The water for a fire cannon flows up through the hollow shaft on which the cannon turns sideways. Heights are above the floor; x to the right and y forward from the shaft's axis, in mm.

- Waterway 65 bore. An elbow, 76 outside, is welded on top at 812.
- Bearings of 80 bore at 701.5 to 711.5, 761 to 769 and 774 to 784.
- A worm wheel, bore 80.1 with an 8 wide keyway, sits at 714 to 742 and gives up to 160 N m. A spacer fills 742 to 761.
- An O-ring of 75 × 3 seals in an 80.2 bore near the lower end, at 682.
- The fixed housing ends at 784. A slot in its top, 9 wide, 8.5 deep and of 58 radius, limits the turn; its middle lies straight behind the axis, at (0, -58).
- A bracket stands on top, held at (-42, ±44).
- Recoil 1.8 kN at height 962; water lifts the shaft with 6.1 kN.
- Dirty water. 120 a year.

Water runs inside and an elbow is welded on, so I choose stainless 304, turned from hollow bar. An 80 mm journal round the 65 mm bore leaves a 7.5 mm wall. The recoil bends it at the upper bearing with 1,800 × 183 = 329 N m, only 12 MPa.

The water's lift goes through a circlip under the worm wheel, then wheel, spacer and middle bearing. The groove's flank bears about 6,100 / 430 = 14 MPa. The keyway is 8 × 25 mm and 4 deep. At 160 N m its side takes 4,000 / (17 × 4) = 59 MPa.

Above the housing the sleeve widens to a 136 mm flange, 1 mm clear of it, and then to 146 mm. This gives 27 mm of metal for two M8 threads, 16 deep, for the bracket. A third M8 thread goes right through at 58 mm radius, for a screw whose tip runs in the slot. The rim has three 7 mm spanner holes.

The model, in OpenSCAD:

```openscad
// Pan sleeve. Its z is the height above the floor.

$fn = 96;
eps = 0.01;

PITCH = 1.25;  // M8, ISO metric coarse
CIRCLIP = [76.5, 2.5];  // for a shaft of 80: groove diameter, ring thickness
PAN_WORM_Z = 728;
PAN_TOP = 784;
FOOT_Z = 812;
BORE = 65;
RIM_HOLE_Z = 791;
RIM_HOLE_HEADINGS = [-155, -125, -95];  // spanner holes in the rim of the pan sleeve
PAN_STOP_R = 58;
WORM_HUB = [92, 28];
GEAR_D = 142;
SLEEVE_END = 672;
BRACKET_SCREWS = [[-42, -44], [-42, 44]];

SPANNER_HOLE = [7, 4];  // diameter, depth
WHEEL_CLIP = PAN_WORM_Z - WORM_HUB[1] / 2;
PAN_SEAL_Z = SLEEVE_END + 10;

function flat(p) = [p[0] / 2, p[1]];
function toward(here, q, distance) = here + (q - here) / norm(q - here) * distance;

// Half the section of a round piece, from [diameter, z] corners; a third number chamfers that corner.
function half_section(points) = [
    for (k = [0 : len(points) - 1])
        let (
            n = len(points),
            p = points[k],
            here = flat(p),
            neighbours = [flat(points[(k + n - 1) % n]), flat(points[(k + 1) % n])]
        )
        each (len(p) > 2 ? [for (q = neighbours) toward(here, q, p[2])] : [here])
];

// Corners of a DIN 471 groove in a shaft, in rising order; the held part ends at z,
// the ring lies toward way and loads the far flank.
function circlip_groove(d, z, way = 1) =
    let (
        end = z + way * (CIRCLIP[1] + 0.1),
        low = min(z, end),
        high = max(z, end)
    )
    [[d, low], [CIRCLIP[0], low], [CIRCLIP[0], high], [d, high]];

// Corners of the groove for a 3 mm O-ring in a spigot, centred on z.
function o_ring_groove(d, z) =
    [[d, z - 2], [d - 4.8, z - 2], [d - 4.8, z + 2], [d, z + 2]];

// A blind tapped hole from z = 0 downward: the thread, and the core hole, which is deeper by spare pitches.
module tapped(d, depth, spare = 3) {
    core_depth = depth + spare * PITCH;
    translate([0, 0, -depth])
        cylinder(d = d, h = depth + eps);
    translate([0, 0, -core_depth])
        cylinder(d = d - PITCH, h = core_depth + eps);
}

// A DIN 6885 keyway along z, sunk from x = 0 toward -x.
module keyway(width, length, depth) {
    translate([-depth, 0, 0])
        rotate([0, 90, 0])
            linear_extrude(depth + eps)
                hull()
                    for (side = [-1, 1])
                        translate([side * (length - width) / 2, 0])
                            circle(d = width);
}

// A place on a round face, with z pointing outward.
module radial(r, angle, z) {
    rotate([0, 0, angle])
        translate([r, 0, z])
            rotate([0, 90, 0])
                children();
}

difference() {
    rotate_extrude($fn = 360)
        polygon(half_section([
            [BORE, SLEEVE_END, 1],
            [80, SLEEVE_END, 1.5],
            each o_ring_groove(80, PAN_SEAL_Z),
            each circlip_groove(80, WHEEL_CLIP, -1),
            [80, PAN_TOP],
            [86, PAN_TOP],
            [86, PAN_TOP + 1],
            [GEAR_D - 6, PAN_TOP + 1],
            [GEAR_D - 6, FOOT_Z - 14],
            [GEAR_D + 4, FOOT_Z - 14, 1],
            [GEAR_D + 4, FOOT_Z, 1],
            [BORE, FOOT_Z]
        ]));

    translate([40, 0, PAN_WORM_Z])
        keyway(8, 25, 4);

    for (p = BRACKET_SCREWS)
        translate([p[0], p[1], FOOT_Z])
            tapped(8, 16);

    // for the stop screw
    translate([0, -PAN_STOP_R, PAN_TOP])
        cylinder(d = 8, h = FOOT_Z - PAN_TOP + eps);

    for (heading = RIM_HOLE_HEADINGS)
        radial(GEAR_D / 2 - 3, heading, RIM_HOLE_Z)
            translate([0, 0, -SPANNER_HOLE[1]])
                cylinder(d = SPANNER_HOLE[0], h = SPANNER_HOLE[1] + eps);
}
```
